Cables and air tubes rise through the hollow reducer at the foot of a robot arm. Keep them off its input shaft, which spins at up to 4,000 rpm round them.

Datum: the top face of the shoulder's web, 9 mm thick, with a 56 mm hole. Below it:
- the input shaft, 44 mm outside and 36 bore, begins 8 mm down
- a cable reel slips over your part's lower end from 97 mm down, on a 34 mm outside diameter, and bottoms at 110 mm
- the reel's locating screw enters from the side 104 mm down, with a 2.5 mm point, 2 mm long

The bundle is about 25 mm across and must slide without chafing. The reel passes on up to 1 N m. Your part turns with the shoulder and goes in from above. 1,500 a year, in a closed space that no water reaches.

Between a 25 mm bundle and a 36 mm spinning bore there is room for a thin tube only. I make it 34 outside and 30 inside: 1 mm clear of the shaft all round, with a 2 mm wall.

It is turned from aluminium bar and anodised, which gives the cables a hard, slippery bore. The mouth has a 1 mm chamfer.

At the top a 59 mm lip, 1.5 thick, rests on the web and sets the height. Under it a spigot 6 mm long is bonded in the 56 mm hole. It ends 2 mm above the input shaft.

A cross hole of 2.6 mm, 104 mm down, takes the screw's point. With 1 N m on the reel the point pushes with 1 / 0.016 = 62 N, which on 2.5 × 2 mm of wall is 12 MPa.

CAD program (CadQuery, mm):

```python
"""J1 cable sleeve."""

import cadquery as cq

LEAD_IN = 0.5
SLEEVE_BOND = 0.05
SIZE_32_FACE = 25
J1_SLEEVE = (34, 30, 110, 6)
SLEEVE_LIP = 1.5
J1_REEL_SCREW_Z = 140
DOG_HOLE = 2.6
J1_SEAT = 210
J1_WEB = 9
J1_WEB_BORE = 56
J1_SLEEVE_Z = J1_SEAT + SIZE_32_FACE + J1_WEB

# z = 0 on the web. The sleeve keeps the harness off the fast input shaft round it.
d, bore, length, thick = J1_SLEEVE
lip, spigot = J1_WEB_BORE + 2 * SLEEVE_LIP, J1_WEB_BORE - SLEEVE_BOND

sleeve = (
    cq.Workplane("XY")
    .circle(spigot / 2)
    .extrude(-thick)
    .faces("<Z")
    .edges()
    .chamfer(LEAD_IN)
)
sleeve = sleeve.union(cq.Workplane("XY").circle(lip / 2).extrude(SLEEVE_LIP))
sleeve = sleeve.union(cq.Workplane("XY").circle(d / 2).extrude(-length))
sleeve = sleeve.faces(">Z").workplane(origin=(0, 0, 0)).hole(bore)
sleeve = sleeve.faces(">Z").edges(cq.selectors.RadiusNthSelector(0)).chamfer(1)
sleeve = sleeve.faces("<Z").edges(cq.selectors.RadiusNthSelector(0)).chamfer(0.4 * (d - bore) / 2)

screw_hole = (
    cq.Workplane("XZ", origin=(0, 0, J1_REEL_SCREW_Z - J1_SLEEVE_Z))
    .circle(DOG_HOLE / 2)
    .extrude(-d)
)

result = sleeve.cut(screw_hole)
```
